Design the seal between a mower's battery bay and its screwed plastic cover. It faces the ground and has to survive hosing (IPX6) and repeated opening.

Measure x from the centreline and y from the cover's front edge. The cover is T-shaped: x ±46 from y 0 to 40, then x ±124 to y 139, with corner radii of 8, and 10 at the rear. The bay's mouth spans x ±103, y 57 to 119, and a tongue x ±28 runs forward to y 14. Their outer corners have a radius of 6.

Sixteen screws sit at x ±38 (y 8 and 45), ±77 (47), ±116 (48, 89 and 130), ±64.5 (130) and ±21.5 (130). Round each, a land of 7.4 mm diameter on the cover holds the faces 2 mm apart. The cover is 3 mm thick and must not bow between screws. We build 60,000 mowers a year.

With up to 76 mm between screws, a solid rubber sheet would bow a 3 mm plastic cover before it sealed. Closed-cell foam seals at a much lower pressure. A 3 mm sheet in the 2 mm gap is squeezed by a third, and the lands stop anyone from crushing it further.

The outline follows the cover. The opening stands 1 mm back from the bay's mouth, so the foam doesn't hang into the battery's path. The screw holes are 7.8 mm, 0.4 over the lands, so the sheet drops on without stretching.

Water can come in along a screw, so the foam between hole and opening is what seals. It is at least 5.1 mm wide everywhere.

A steel-rule die cuts outline, opening and all sixteen holes in one stroke.

CAD program (CadQuery, mm):

```python
"""Battery gasket. Here y counts from the mower's nose; the cover's front edge is at y = 512."""

import cadquery as cq

BAY = (-103, 103, 569, 631, 6)
TONGUE = (-28, 28, 526, 580, 6)
LAND = 7.4
LAND_PLAY = 0.4
BATTERY_COVER = [(46, 512, 8), (46, 552, 8), (124, 552, 8), (124, 651, 10)]
BATTERY_SCREWS = [(38, 520), (38, 557), (77, 559), (116, 560), (116, 601), (116, 642), (64.5, 642), (21.5, 642)]
FOAM_GASKET = 3


def both(places):
    """Each spot and its twin across the centre plane."""
    return [(side * s[0], *s[1:]) for s in places for side in (1, -1) if s[0] or side > 0]


def whole(half):
    """A symmetric outline from the corners of its left half, front to rear."""
    return [*half, *[(-c[0], *c[1:]) for c in reversed(half) if c[0]]]


def plate(corners, thick):
    """A flat plate from corners (x, y, radius), standing on z = 0."""
    body = cq.Workplane("XY").polyline([(x, y) for x, y, r in corners]).close().extrude(thick)
    for x, y, r in corners:
        body = body.edges("|Z").edges(cq.selectors.NearestToPointSelector((x, y, thick / 2))).fillet(r)
    return body


BATTERY_OPENING = whole([(TONGUE[1] + 1, TONGUE[2] - 1, 7), (TONGUE[1] + 1, BAY[2] - 1, 2), (BAY[1] + 1, BAY[2] - 1, 7), (BAY[1] + 1, BAY[3] + 1, 7)])
thick = FOAM_GASKET
outer = plate(whole(BATTERY_COVER), thick)
inner = plate(BATTERY_OPENING, thick)
screws = both(BATTERY_SCREWS)

result = (
    outer.cut(inner)
    .faces(">Z")
    .workplane(origin=(0, 0, 0))
    .pushPoints(screws)
    .hole(LAND + LAND_PLAY)
)
```
